This compound gear passes the torque of a small servo's train to its last wheel. It turns freely on a fixed 1 mm pin. Heights are from the face that it runs on.

- Driven by a pinion of 9 teeth, module 0.3, shifted +0.35, 7.5 mm from the pin, present up to height 1.15.
- Drives a wheel of 26 teeth, module 0.5, shifted −0.35, 9.0 mm from the pin, between heights 1.55 and 3.55.
- Pressure angle 20° throughout.
- The driven wheel's shaft, 5 mm thick, passes down beside this gear, also 9.0 mm from the pin.
- The supporting face is 3.5 mm across; a fixed boss stands above at height 3.65.
- The driven wheel delivers 0.29 N m at stall.
- Greased, closed housing; 48,000 pieces a year.

The centre distances settle the teeth: 7.5 mm asks for 41 at module 0.3, and 9.0 mm for 10 at module 0.5. Opposite shifts keep both distances standard.

At stall this gear carries 0.29 × 10/26 = 0.11 N m. The teeth of its pinion pass on 45 N over the 2 mm face of their mate, about 150 MPa. Those of its wheel take 19 N, friction included, on 1.1 mm, about 190 MPa. That calls for hardened steel, here 42CrMo4.

The pinion rises straight from the wheel, which leaves a hob no run-out, so I mould the gear from metal powder. The wheel is 12.6 mm across and passes the neighbouring shaft with just under 0.2 mm to spare. Overall length is 3.5 mm, which leaves 0.15 mm of float. The bore is 1.04 mm.

The sprue meets the underside in a pit 0.25 mm deep, outside the supporting face, so its mark cannot rub.

The part in CadQuery (millimetres):

```python
"""Third gear. Its underside lies at z = 22, drawn 0.05 above the face that it runs on (z = 21.95)."""

import math
import cadquery as cq

SMALL_LEAD_IN = 0.15
SEAM = 19.3
FINE = 0.3
WHEEL = 41
COARSE = 0.5
LAST_PINION = 10
SHIFT, PINION_ADDENDUM, WHEEL_ADDENDUM, DEDENDUM, PRESSURE_ANGLE = 0.35, 1, 0.9, 1.25, 20
BACKLASH = 0.15  # in modules, all off the wheels
FACES, FLOOR_GAP, WHEEL_GAP = (0.8, 0.8, 1.1, 2), 0.3, 0.4  # end float and tilt together leave the rims apart
LEVELS = [tuple(round(SEAM + FLOOR_GAP + k * WHEEL_GAP + sum(FACES[:k + top]), 2) for top in (0, 1)) for k in range(4)]
GEARS_TOP = LEVELS[3][1]
GEAR_BORE = 1.04
GATE_PIT, GATE_PIT_H = 1.8, 0.25  # a gear's gate mark stays below its face
GEAR_GATE = (3.2, 0)


def teeth(module, count, shift, start_z, end_z):
    """An involute gear with a tooth on +x."""
    involute = lambda a: math.tan(a) - a
    alpha, pitch_r = math.radians(PRESSURE_ANGLE), module * count / 2
    addendum, thinned = (PINION_ADDENDUM, 0) if shift > 0 else (WHEEL_ADDENDUM, BACKLASH)
    base, tip, root = pitch_r * math.cos(alpha), pitch_r + module * (addendum + shift), pitch_r - module * (DEDENDUM - shift)
    half = lambda r: (math.pi / 2 + 2 * shift * math.tan(alpha) - thinned) / count + involute(alpha) - involute(math.acos(min(base / r, 1)))
    start = base if shift > 0 else root
    middle = (start + tip) / 2

    def at(r, side, k):
        angle = 2 * math.pi * k / count + side * half(r)
        return r * math.cos(angle), r * math.sin(angle)

    profile = cq.Workplane("XY", origin=(0, 0, start_z)).moveTo(*at(root, -1, 0))
    for k in range(count):
        if k:
            profile = profile.lineTo(*at(root, -1, k))
        if start > root:
            profile = profile.lineTo(*at(start, -1, k))
        profile = (
            profile.threePointArc(at(middle, -1, k), at(tip, -1, k))
            .lineTo(*at(tip, 1, k))
            .threePointArc(at(middle, 1, k), at(start, 1, k))
        )
        if start > root:
            profile = profile.lineTo(*at(root, 1, k))
    return profile.close().extrude(end_z - start_z)


stage = 2
module = COARSE
count = LAST_PINION
top = GEARS_TOP

underside = LEVELS[stage][0]
gear = teeth(FINE, WHEEL, -SHIFT, *LEVELS[stage])
gear = gear.union(teeth(module, count, SHIFT, LEVELS[stage][1], top))

# Bore with a lead-in at its mouth
gear = gear.cut(cq.Workplane("XY", origin=(0, 0, underside)).circle(GEAR_BORE / 2).extrude(top - underside))
gear = (
    gear.faces("<Z")
    .edges(cq.selectors.NearestToPointSelector((0, 0, underside)))
    .chamfer(SMALL_LEAD_IN)
)

gate_pit = (
    cq.Workplane("XY", origin=(0, 0, underside))
    .center(*GEAR_GATE)
    .circle(GATE_PIT / 2)
    .extrude(GATE_PIT_H)
)
gear = gear.cut(gate_pit)

result = gear
```
